On each side of a crawler, four M8 × 30 cap screws with 13 mm heads hold the front and rear attachments through a 6 mm anodised aluminium plate with 8.2 mm holes. Design the piece between screw head and plate. The front screws enter threads 20.5 mm deep directly behind the plate. The rear ones first pass a 4 mm bracket, then a 12 mm tapped bar, and mustn't stick out of it. The screws sit in pairs 36 mm apart, and the edge of a sheet cover passes 12 mm from one axis of each pair. Each is tightened to about 10 kN. Rain and wash water reach them. 1,600 a year.

Under a bare 13 mm head, 10 kN presses on about 80 mm², or 125 MPa, which is a lot for anodised aluminium that is undone for repairs. A 22 mm boss spreads it over about 280 mm² and brings the plate down to 36 MPa. Its 11 mm radius still clears the cover's edge by about 1 mm. The head now presses on the boss instead, and as the bore's chamfer leaves only 66 mm² under it, with about 150 MPa. 6061-T6 yields at 240 MPa or more, so the boss holds, but its anodising can wear there; then a cheap ring is replaced and not the plate.

The height comes from the screw. At the rear, 30 − 6 − 4 − 12 leaves 8 mm, so an 8 mm boss brings the tip flush with the tapped bar and uses its whole thread. At the front the same screw reaches 16 mm into the 20.5 mm thread and doesn't bottom. One screw and one boss then serve all eight places.

It is a plain ring with an 8.2 mm bore and chamfered edges, turned from 6061 bar and black anodised like the plate, so the two don't corrode each other.

CAD program (build123d, mm):

```python
"""Bolt boss."""

from build123d import *

LEAD = 0.5
SENSOR_D = 18
CLEAR = {3: 3.4, 4: 4.5, 5: 5.5, 6: 6.6, 8: 8.2, 10: 10.5, 12: 12.5, SENSOR_D: 18.5}
BOSS_D = 22
BOSS_H = 8


def outline(*corners, plane=Plane.XY):
    """A polygon; a third number rounds that corner."""
    with BuildSketch(plane) as sketch:
        Polygon(*[corner[:2] for corner in corners], align=None)
        for x, y, radius in (corner for corner in corners if len(corner) > 2):
            fillet(sketch.vertices().sort_by_distance((x, y, 0))[0], radius)
    return sketch.sketch


def half_section(outside, inside=(), start=0, lead=LEAD):
    """A turned piece from rows of (diameter, up to z), its outer corners chamfered."""
    def stairs(rows):
        return [(d / 2, z) for (d, top), (_, foot) in zip(rows, [(0, start), *rows]) for z in (foot, top)]

    corners = [Vector(*p) for p in stairs(outside) + stairs(inside or [(0, outside[-1][1])])[::-1]]
    points = []
    for a, b, c in zip(corners[-1:] + corners, corners, corners[1:] + corners[:1]):
        cut = min(lead, 0.4 * (a - b).length, 0.4 * (c - b).length) if b.X and (b - a).cross(c - b).Z > 0 else 0
        points += [b + (a - b).normalized() * cut, b + (c - b).normalized() * cut] if cut else [b]
    return outline(*[(p.X, p.Y) for p in points], plane=Plane.XZ)


outside = [(BOSS_D, BOSS_H)]
inside = [(CLEAR[8], BOSS_H)]
start = 0
lead = LEAD

with BuildPart() as piece:
    revolve(half_section(outside, inside, start, lead), Axis.Z)

result = piece.part
```
